- Foot of a gantry column; it spreads the column's load on a workshop floor and lets the column be set plumb on uneven concrete.
- Datum: the column's centre. The column is a closed steel tube, 200 x 120 mm with 10 mm walls, and stands on top.
- Two 20 mm thick gussets stand on the centre line, from the tube's 200 mm faces out to 160 mm from the centre.
- The site provides four M16 anchors on a 300 mm square.
- Load: about 6 kN downward. If the machine runs into an end stop, also 10 kN sideways at 1.7 m height, across the tube's 120 mm depth.
- Water from washing before painting must be able to leave the tube.
- 240 a year.

The end-stop blow sets the thickness. 10 kN at 1.7 m gives 17 kN m, or 57 kN on a pair of anchors 300 mm apart. Those anchors sit 90 mm outside the tube's face, so with the gussets ignored a plate 440 wide and 20 thick sees 57 000 x 90/(440 x 20²/6) = 175 MPa. S235 takes that; at 15 mm the same sum gives 311 MPa, above its yield.

The plate is 440 mm square and laser-cut, with the holes drilled in a jig. The anchor holes are 18 mm, which lets each anchor stand up to 1 mm off its place.

Four M16 threads on a 380 mm square take jack screws. They lie outside the anchors, so the column can be levelled while the anchors are still loose. The gap under the plate must then be filled with grout, and once that has set the jack screws are backed off and the anchors tightened. Left on its jack screws, the plate would not spread the load: the end-stop blow and the column's load would put (17 000 + 6 x 150)/340 = 53 kN on two of them, or about 130 MPa under each 16 mm end, which crushes concrete. A 20 mm hole in the middle drains the tube.

The model, in FreeCAD:

```python
"""Base plate."""

import FreeCAD as App
import Part
from FreeCAD import Vector

CLEAR = {4: 4.5, 5: 5.5, 6: 6.6, 8: 9, 10: 11, 12: 13.5, 16: 18}


def grid(x, y, about=(0, 0)):
    """The four corners of a rectangle x by y."""
    return [(about[0] + i * x / 2, about[1] + j * y / 2) for i, j in ((-1, -1), (1, -1), (1, 1), (-1, 1))]


BASE, BASE_T, BASE_R, DRAIN_D = 440, 20, 5, 20
ANCHORS, JACKS = grid(300, 300), grid(380, 380)


def holes(diameter, points):
    return [Part.makeCylinder(diameter / 2, BASE_T + 2, Vector(x, y, -1)) for x, y in points]


plate = Part.makeBox(BASE, BASE, BASE_T, Vector(-BASE / 2, -BASE / 2, 0))
corners = [e for e in plate.Edges if abs(e.BoundBox.ZLength - BASE_T) < 0.01]
plate = plate.makeFillet(BASE_R, corners)
plate = plate.cut(holes(CLEAR[16], ANCHORS) + holes(16, JACKS) + holes(DRAIN_D, [(0, 0)]))

result = plate
Part.show(result)
```
